- Bearing for the rotating handle of a hand crank: it stands fixed on the crank arm while the handle turns on it and can't slide off.
- Datum: the arm's outer face.
- Handle: aluminium, 82 mm long, bore 13 mm. At the outer end the bore widens to 18 mm over 14 mm of length.
- An M8 × 80 cap screw, head 13 × 8 mm, passes through from the outer end into a thread in the arm, which is 8 mm thick. Its head may not stand out where the palm rests.
- 200 N across the middle of the handle; about one turn a second.
- Greased weekly, some dust. 3,000 a year.

The screw can clamp only one thing, and it must not be the handle. So the spindle is a sleeve slightly longer than the handle, 82.6 mm, and takes all the clamping force. The handle keeps 0.6 mm of end play.

The sleeve is 12.8 mm across in the 13 mm bore. A 17.6 mm head sits in the handle's wide end and holds the handle on. A counterbore of 13.5 mm, 10.6 mm deep, sinks the screw's head and puts its seat 72 mm from the arm, so the 80 mm screw fills the arm's 8 mm of thread.

200 N at 41 mm is 8.2 N·m, or 48 MPa in the sleeve with its 8.2 mm bore. To keep the foot from lifting off the arm the screw needs about 3.6 kN of preload, easy for M8.

It is all round, so it is turned from free-cutting bar and blackened.

CAD program (FreeCAD, mm):

```python
"""Grip spindle. The bolt clamps it to the arm, at z = 0, and leaves the grip free to spin."""

import FreeCAD as App
import Part
from FreeCAD import Vector

ARM_T = 8
GRIP_L = 82
GRIP_PLAY = 0.3
GRIP_BORE, GRIP_RECESS, SPINDLE_HEAD_H, SPINDLE_BORE = 13, 18, 14, 8.2
SPINDLE_D, SPINDLE_HEAD_D, SPINDLE_L, SPINDLE_EDGE, SPINDLE_CBORE = GRIP_BORE - 0.2, GRIP_RECESS - 0.4, GRIP_L + 2 * GRIP_PLAY, 1, 13.5  # the journal
GRIP_BOLT_L = 80
BOLT_SEAT = GRIP_BOLT_L - ARM_T


def turned(*profile):
    """A solid of revolution about Z, from (radius, height) corners."""
    points = [Vector(x, 0, z) for x, z in profile]
    face = Part.Face(Part.makePolygon(points + points[:1]))
    return face.revolve(Vector(0, 0, 0), Vector(0, 0, 1), 360)


r, head, under = SPINDLE_D / 2, SPINDLE_HEAD_D / 2, SPINDLE_L - SPINDLE_HEAD_H
bore, cbore = SPINDLE_BORE / 2, SPINDLE_CBORE / 2
result = turned(
    (bore, 0), (r, 0), (r, under), (head, under), (head, SPINDLE_L - SPINDLE_EDGE), (head - SPINDLE_EDGE, SPINDLE_L),
    (cbore, SPINDLE_L), (cbore, BOLT_SEAT), (bore, BOLT_SEAT),
)
Part.show(result)
```
